Design the left-hand bracket that hinges a swinging rail to a steel table and gives the operator a place to lift it.

Datum: the pivot axis at the table's side face, rail lowered.
- Pivot: a 7.95 mm bush with a 13 mm flange clamps the bracket with 300 N against a friction washer, 0.8 mm thick, on the side face.
- Rail: its top is 31 mm above the axis and runs from 19 to 47 mm forward. It ends 1.5 mm inside the side face. A slot for M4 square nuts is centred 33 mm forward.
- The rail's shelf reaches 75 mm forward, 22 mm up.
- Table top: 15 mm up. The raised rail must stop at 95°.

Sliders use the rail from 60 mm inboard. Lifting takes up to 30 N. Indoor use; 200 a year.

One bent sheet can be hinge, fixing and handle. I use 2 mm DC01 steel, laser cut, bent and powder coated. One leg lies on the rail; the other hangs outside the table, 0.8 mm off its side, with an 8 mm hole for the bush. The hole is reamed to 8 mm after coating, since powder 0.06 mm thick would close it to 7.88 mm and keep the 7.95 mm bush out.

Two M4 screws, 26 mm apart in the rail's slot, keep the bracket from turning. The top leg reaches 55 mm inboard and leaves the sliders their run.

Its rear edge lies 17.9 mm forward of the axis. At 95° that edge comes down to the table top, so no separate stop is needed.

The front runs on as a thumb tab to 100 mm, 25 mm past the shelf, and rises 8° to let fingers under. Its corners are rounded for the hand. A 30 N lift near the tip bends the sheet at the screw holes with 30 x 62 = 1860 N mm, about 60 MPa.

The part in CadQuery (millimetres):

```python
"""Left bracket, rail lowered: y forward and z up from the pivot axis, x to the left from the table's middle (side face at x = 373)."""

from math import cos, radians, sin, tan
import cadquery as cq

HALF = 373
TOP = 120
PIVOT_Z = 105
RAISED = 95
RAIL_TOP = 31
SLOT_Y = 33
FRICTION_T = 0.8
BRACKET_T, BRACKET_X, BRACKET_IN, BRACKET_SCREWS, THUMB_RISE = 2, HALF + FRICTION_T, 318, (330, 356), 8
PIVOT_D = 8


def round_edge(body, point, r):
    """Fillet the edge whose middle is nearest to the point."""
    return body.edges(cq.selectors.NearestToPointSelector(point)).fillet(r)


out, top = BRACKET_X + BRACKET_T, RAIL_TOP + BRACKET_T
knee, root = top - 2 * BRACKET_T, (TOP - PIVOT_Z - top * cos(radians(RAISED))) / sin(radians(RAISED))  # the root stops on the table

# Thumb rest: a sheet that rises towards its free end
rise = radians(THUMB_RISE)
thumb_end = out - 2 * BRACKET_T
thumb_mid = (BRACKET_IN + thumb_end) / 2
tip_z = RAIL_TOP + 40 * tan(rise)
bend_y = 60 - BRACKET_T * tan(rise / 2)
thumb = (
    cq.Workplane("YZ", origin=(BRACKET_IN, 0, 0))
    .polyline([
        (root, RAIL_TOP),
        (60, RAIL_TOP),
        (100, tip_z),
        (100 - BRACKET_T * sin(rise), tip_z + BRACKET_T * cos(rise)),
        (bend_y, top),
        (root, top),
    ])
    .close()
    .extrude(thumb_end - BRACKET_IN)
)
thumb = round_edge(thumb, (thumb_mid, 60, RAIL_TOP), 2 * BRACKET_T)
thumb = round_edge(thumb, (thumb_mid, bend_y, top), BRACKET_T)
for x, r in ((BRACKET_IN, 39), (thumb_end, 8)):
    thumb = round_edge(thumb, (x, 100, tip_z + BRACKET_T / 2), r)

# Flange, bent down into the side plate
flange_mid = (root + 53) / 2
flange = (
    cq.Workplane("XZ", origin=(0, root, 0))
    .polyline([
        (out, knee - 1),
        (out, top),
        (BRACKET_IN, top),
        (BRACKET_IN, RAIL_TOP),
        (BRACKET_X, RAIL_TOP),
        (BRACKET_X, knee - 1),
    ])
    .close()
    .extrude(-(53 - root))
)
flange = round_edge(flange, (out, flange_mid, top), 2 * BRACKET_T)
flange = round_edge(flange, (BRACKET_X, flange_mid, RAIL_TOP), BRACKET_T)

# Side plate; the third number rounds that corner
corners = [(-10, -13, 2), (9, -14, 8), (17, 16, 3), (53, 16, 2), (53, knee, 0), (-14, knee, 2)]
plate = (
    cq.Workplane("YZ", origin=(BRACKET_X, 0, 0))
    .polyline([(y, z) for y, z, r in corners])
    .close()
    .extrude(BRACKET_T)
)
for y, z, r in corners:
    if r:
        plate = round_edge(plate, (BRACKET_X + BRACKET_T / 2, y, z), r)

pivot = cq.Workplane("YZ", origin=(BRACKET_X, 0, 0)).circle(PIVOT_D / 2).extrude(BRACKET_T)
screws = (
    cq.Workplane("XY", origin=(0, 0, RAIL_TOP))
    .pushPoints([(x, SLOT_Y) for x in BRACKET_SCREWS])
    .circle(4.5 / 2)
    .extrude(BRACKET_T)
)

result = thumb.union(flange).union(plate).cut(pivot).cut(screws)
```
